Cooks with palms up to 85 mm wide hold a peeler by this piece, which should be 18 to 25 mm thick, weigh no more than 45 g and stay dry inside through daily dishwashing. It has to hold two drawn cups with skirts 19.08 mm across: the front one reaches from 0 to 8 mm along the handle and has a rounded shoulder at 2 to 4 mm, and the rear one reaches from 90.5 to 96.5 mm, has a 1.6 mm outer corner, and carries a hanging loop 15.5 mm wide on its end face. The front cup passes on a straight pull of 200 N from the peeler's head and the rear cup 100 N from the loop; 300,000 are needed a year.

A solid bar of this size would weigh about 240 g, so the handle is stock welded 304 tube, 20 mm across with a 0.8 mm wall, at about 35 g. It is sawn, turned and polished.

Each end is bored to 19.0 mm. That one cut does three things: it gives the cup a tight seat to seal in, leaves a 0.3 mm step that sets its depth, and thins the lip to 0.5 mm so that it rolls easily. Once the cups are in, the front lip is rolled in by 50° over the shoulder and the rear one by 70° over the corner. The rear opening stays 16.9 mm wide, clear of the loop.

The 200 N pull spreads over a lip section of π × 19.5 × 0.5 = 31 mm², or 7 MPa; unrolling of the lip needs a test. Three grooves near the front are only 0.1 mm deep, so they hardly weaken the wall.

The part in CadQuery (millimetres):

```python
"""Handle tube."""

from math import cos, radians, sin
import cadquery as cq

TUBE_D, HANDLE_L = 20, 96.5
TUBE_WALL = 0.8
SEAT_D = 19  # each seat gives its cap a fit and a shoulder, and thins the lip for rolling
FRONT_ROLL, REAR_ROLL = 50, 70  # degrees by which the lips are rolled in over the caps
RINGS, RING_FIRST, RING_PITCH, RING_R, RING_DEPTH = 3, 23, 3.2, 0.5, 0.1
FRONT_CAP_R, REAR_CAP_R = 2, 1.6
FRONT_CAP_T = 1.2
FRONT_CAP_H = 8
REAR_CAP_H = 6
LIP_T = (TUBE_D - SEAT_D) / 2
BARREL_FROM = FRONT_CAP_R + (2 * FRONT_CAP_R - FRONT_CAP_T) * sin(radians(FRONT_ROLL))
BARREL_TO = HANDLE_L - REAR_CAP_R
RING_ZS = [RING_FIRST + i * RING_PITCH for i in range(RINGS)]


def barrel():
    """The tube between its lips; z runs aft from the face of the front cap."""
    rings = (
        cq.Workplane("XZ")
        .pushPoints([(TUBE_D / 2 + RING_R - RING_DEPTH, z) for z in RING_ZS])
        .circle(RING_R)
        .revolve(360, (0, 0, 0), (0, 1, 0))
    )
    return (
        cq.Workplane("XZ")
        .polyline([
            (TUBE_D / 2, BARREL_FROM),
            (TUBE_D / 2, BARREL_TO),
            (SEAT_D / 2, BARREL_TO),
            (SEAT_D / 2, HANDLE_L - REAR_CAP_H),
            (TUBE_D / 2 - TUBE_WALL, HANDLE_L - REAR_CAP_H),
            (TUBE_D / 2 - TUBE_WALL, FRONT_CAP_H),
            (SEAT_D / 2, FRONT_CAP_H),
            (SEAT_D / 2, BARREL_FROM),
        ])
        .close()
        .revolve(360, (0, 0, 0), (0, 1, 0))
        .cut(rings)
    )


def lip(z, way, radius, roll):
    """A lip rolled in from the end of the barrel at z; way is -1 at the front, 1 at the rear."""

    def at(r, angle):
        a = radians(angle)
        return SEAT_D / 2 - radius + r * cos(a), z + way * r * sin(a)

    outer = radius + LIP_T
    return (
        cq.Workplane("XZ")
        .moveTo(*at(radius, 0))
        .threePointArc(at(radius, roll / 2), at(radius, roll))
        .lineTo(*at(outer, roll))
        .threePointArc(at(outer, roll / 2), at(outer, 0))
        .close()
        .revolve(360, (0, 0, 0), (0, 1, 0))
    )


# The lips, as rolled in
result = (
    barrel()
    .union(lip(BARREL_FROM, -1, FRONT_CAP_R, FRONT_ROLL))
    .union(lip(BARREL_TO, 1, REAR_CAP_R, REAR_ROLL))
)
```
